- Sits behind a drone's cargo door and catches the latch pin. Sizes in mm: depth from the door's inner face, height from the ground.
- The pin, 4.9 across with a 1 mm chamfered nose, crosses the door's middle at depth 11, height 310. A spring pushes it with 4 to 9 N. At rest its nose stands 7 past its guide's face.
- The keeper runs between that guide and a sensor's block, 10 apart, and should touch neither.
- The sensor needs metal facing it at depth 11, height 300.5, over 5 mm across.
- Pushing the door shut must move the pin aside without power.
- A sheet lies above, at height 322.3. The door may sag a little.
- Fixing points in the door: a knob's M4 screw from inside at height 289, an M3 from outside at 315.
- A pull on the door loads the pin with 92 N.
- 200 a year.

The pin rubs on this piece at every closing, so it is 6061 with an anodised surface, milled in profile from an 8 mm thick block. In the 10 mm channel that leaves 1 mm on each side.

The tip, 26 mm deep, enters first. Its pin side is cut back by 7 mm over 10 mm of depth, a 35 degree ramp. The pin's nose reaches 6 mm into the keeper's width, so it meets the ramp and is pushed back until it drops into the eye.

The eye is 6.5 mm for a 4.9 mm pin. The 0.8 mm all round takes up the door's sag, and a countersink on the entry side guides the nose. Below the eye the body reaches 14 mm deep and faces the whole sensor.

A 5 mm foot takes the knob's screw, and an M3 thread above it stops the keeper turning. An M3 x 6 through the 1.2 mm door grips 4.8 mm, or 1.6 diameters, which is enough in 6061. It needs thread locker because the drone's vibration can loosen it. Inside corners have a 3.5 mm radius for the cutter.

The part in build123d (millimetres):

```python
"""Door keeper. The pin comes from z = 0. As the door is pushed shut, the ramp on that side presses the pin back until it drops into the eye."""

from build123d import *

CLEAR = {3: 3.4, 4: 4.5, 6: 6.6}  # clearance holes
PITCH = {3: 0.5, 4: 0.7, 6: 1}
TAP_OVERRUN = 4  # pitches drilled past a blind thread
LEAD_IN = 0.5
CAGE_U = 171
KNOB_Z = 289
PIN_U = 160
PIN_Z = 310
KEEPER_W, KEEPER_Z, KEEPER_FOOT, KEEPER_BORE, KEEPER_SCREW_Z, KEEPER_THREAD = 8, (282, 319), 5, 6.5, 315, 5.5
KEEPER_FLAG, KEEPER_NOSE_Z, KEEPER_RAMP, KEEPER_RISE, KEEPER_ROOT_R = (14, 297), (305.5, 312), (16, 26), 7, 3.5


def length(span):
    return span[1] - span[0]


def tapped_hole(d, depth):
    Hole(d / 2, depth)
    Hole((d - PITCH[d]) / 2, depth + TAP_OVERRUN * PITCH[d])


def keeper_outline():
    """From the side: x is the depth behind the door, y the height above the floor."""
    (foot, top), (flag, flag_z), (chin, brow), (ramp, tip) = KEEPER_Z, KEEPER_FLAG, KEEPER_NOSE_Z, KEEPER_RAMP
    roots = [(KEEPER_FOOT, flag_z), (flag, chin), (ramp + top - brow, brow)]
    with BuildSketch() as outline:
        Polygon((0, foot), (KEEPER_FOOT, foot), roots[0], KEEPER_FLAG, roots[1], (tip, chin), (tip, brow), roots[2], (ramp, top), (0, top), align=None)
        fillet([outline.vertices().sort_by_distance(root)[0] for root in roots], KEEPER_ROOT_R)
    return outline.sketch


with BuildPart() as keeper:
    extrude(keeper_outline(), amount=KEEPER_W)
    with BuildSketch(Plane.XZ.offset(-PIN_Z)):
        Polygon((KEEPER_RAMP[0], 0), (KEEPER_RAMP[1], 0), (KEEPER_RAMP[1], KEEPER_RISE), align=None)
    extrude(amount=length(KEEPER_Z), both=True, mode=Mode.SUBTRACT)
    with Locations(Pos(CAGE_U - PIN_U, PIN_Z, 0) * Rot(180, 0, 0)):
        CounterSinkHole(KEEPER_BORE / 2, KEEPER_BORE / 2 + LEAD_IN, None, 90)
    with Locations(Pos(0, KNOB_Z, KEEPER_W / 2) * Rot(0, 90, 0)):
        Hole(CLEAR[4] / 2)
    with Locations(Pos(0, KEEPER_SCREW_Z, KEEPER_W / 2) * Rot(0, 90, 0)):
        tapped_hole(3, KEEPER_THREAD)

result = keeper.part
```
